On a short circuit, the current in a breaker's load conductor must pull a steel armature and so turn the trip bar. Design the magnet yoke round that conductor; 18,000 are needed a year.

Datum is the trip bar's axis in the middle of the pole, with y toward the mechanism and depth toward the case's floor.

The conductor is brass, 28 mm wide and 4 thick, with its underside 50 mm deep. Two M5 screws at x ±7.5, y 18.5 clamp a copper palm on it and need their threads below it. The case's floor is 56 mm deep, its walls 42.1 mm apart there. A seat under the conductor reaches from y 3.3 to 12.7.

The armature is 40 mm wide and reaches from 11 to 31 mm deep, its front face at y 3.5. It swings 12° toward the yoke, which must stop it there. The conductor carries 400 A and reaches 110 °C; pick-up should lie at about 7 to 10 times that current, to be tested.

A U of steel DC01 leads the flux round the conductor to the armature. Low-carbon steel magnetises easily and bends well, and 18,000 a year suit a progressive die. Zinc protects it.

The sheet is 3 mm thick with an inside bend radius of 3, which leaves exactly 28 mm of flat floor for the conductor. Outside it measures 40 mm, as wide as the armature. In 4 mm sheet bent likewise it would be 28 + 4 × 4 = 44 mm, too wide for the 42.1 mm between the walls.

Two holes of 6.4 take M5 clinch nuts from below. Sheet and nut need 3 + 2 = 5 of the 6 mm above the case's floor. The holes' centres lie only 18.5 − 13 = 5.5 mm from the end of the yoke's floor, about 1.5 mm less than such nuts ask for. The press tool therefore has a hardened stop across the floor's flat 28 mm, which backs that edge while the nuts go in. Without it the edge would bulge toward the conductor's seat, 0.3 mm away.

The floor ends at y 13, ahead of the conductor's seat, so the limbs lean out above it toward the armature. Their pole faces slope by 12°, so the tripped armature lands flat on them instead of on an edge. They run 2 mm past its foot, which keeps the rounded corner there out of the contact.

The part in FreeCAD (millimetres):

```python
"""Yoke.

The origin lies on the case's back in the middle of the pole, with z toward the front.
The trip bar's axis, the brief's datum, is at y -76, z 61; depth is 61 - z.
"""

import math

import FreeCAD as App
import Part
from FreeCAD import Vector


def polar(radius, angle, origin=(0, 0)):
    return (origin[0] + radius * math.cos(math.radians(angle)), origin[1] + radius * math.sin(math.radians(angle)))


def turned(point, angle, origin=(0, 0)):
    """Where a point of a lever lies when the lever stands at that angle on its pivot."""
    return polar(point[1], angle + 90, polar(point[0], angle, origin))


SHEET = 2
SIDES = (-1, 1)
HEATER_SEAT = 11
HEATER_END = -40
PALM_SCREWS = [(7.5 * s, -57.5) for s in SIDES]
TRIP_AT = (-76, 61)
TRIP_THROW = 12
PADDLE_T = 3
PADDLE_L = 22
ARMATURE_FOOT = 31
YOKE_GAP, YOKE_L, YOKE_T, YOKE_TOP = 34, 23, 3, 40


def outline(points):
    """A polygon of (x, y) corners; a third number rounds that corner."""
    corners = [Vector(p[0], p[1], 0) for p in points]
    edges, ends = [], []
    for i, corner in enumerate(corners):
        radius = points[i][2] if len(points[i]) == 3 else 0
        before = (corners[i - 1] - corner).normalize()
        after = (corners[(i + 1) % len(corners)] - corner).normalize()
        half = before.getAngle(after) / 2
        start = corner + before * (radius / math.tan(half))
        end = corner + after * (radius / math.tan(half))
        if radius:
            middle = corner + (before + after).normalize() * (radius / math.sin(half) - radius)
            edges.append(Part.Arc(start, middle, end).toShape())
        ends.append((start, end))
    for (_, start), (end, _) in zip(ends, ends[1:] + ends[:1]):
        edges.append(Part.LineSegment(start, end).toShape())
    return Part.Face(Part.Wire(Part.sortEdges(edges)[0]))


def across(x, face):
    """A sketch of y and z, at x, looking to the right."""
    face.Placement = App.Placement(Vector(x, 0, 0), App.Rotation(Vector(1, 1, 1), 120))
    return face


def along(y, face):
    """A sketch of x and z, at y, looking toward -y."""
    face.Placement = App.Placement(Vector(0, y, 0), App.Rotation(Vector(1, 0, 0), 90))
    return face


CLINCH = {3: (4.2, 6.3, 1.5), 4: (5.4, 7.9, 2), 5: (6.4, 8.7, 2), 6: (8.7, 11, 4)}  # shank, body, height

outer, floor, near = YOKE_GAP / 2 + YOKE_T, HEATER_SEAT - YOKE_T, HEATER_END
inner = YOKE_GAP / 2
pole = [turned((PADDLE_T / 2 + SHEET, -drop), TRIP_THROW, TRIP_AT) + (1.5,) for drop in (ARMATURE_FOOT + 2, PADDLE_L + 0.5)]
side = [(near, floor), (near - YOKE_L, floor), (near - YOKE_L, floor + 16, 3), *pole, (near - 15, pole[1][1], 3), (near, floor + 11, 3)]
section = [
    (-outer, YOKE_TOP), (-outer, floor, 2 * YOKE_T), (outer, floor, 2 * YOKE_T), (outer, YOKE_TOP),
    (inner, YOKE_TOP), (inner, HEATER_SEAT, YOKE_T), (-inner, HEATER_SEAT, YOKE_T), (-inner, YOKE_TOP),
]

yoke = along(near, outline(section)).extrude(Vector(0, -2 * YOKE_L, 0))
yoke = yoke.common(across(-outer, outline(side)).extrude(Vector(2 * outer, 0, 0)))
for x, y in PALM_SCREWS:  # for clinch nuts, pressed in from below with the floor's end backed by a stop
    yoke = yoke.cut(Part.makeCylinder(CLINCH[5][0] / 2, HEATER_SEAT + 1, Vector(x, y, 0)))

result = yoke.removeSplitter()
Part.show(result)
```
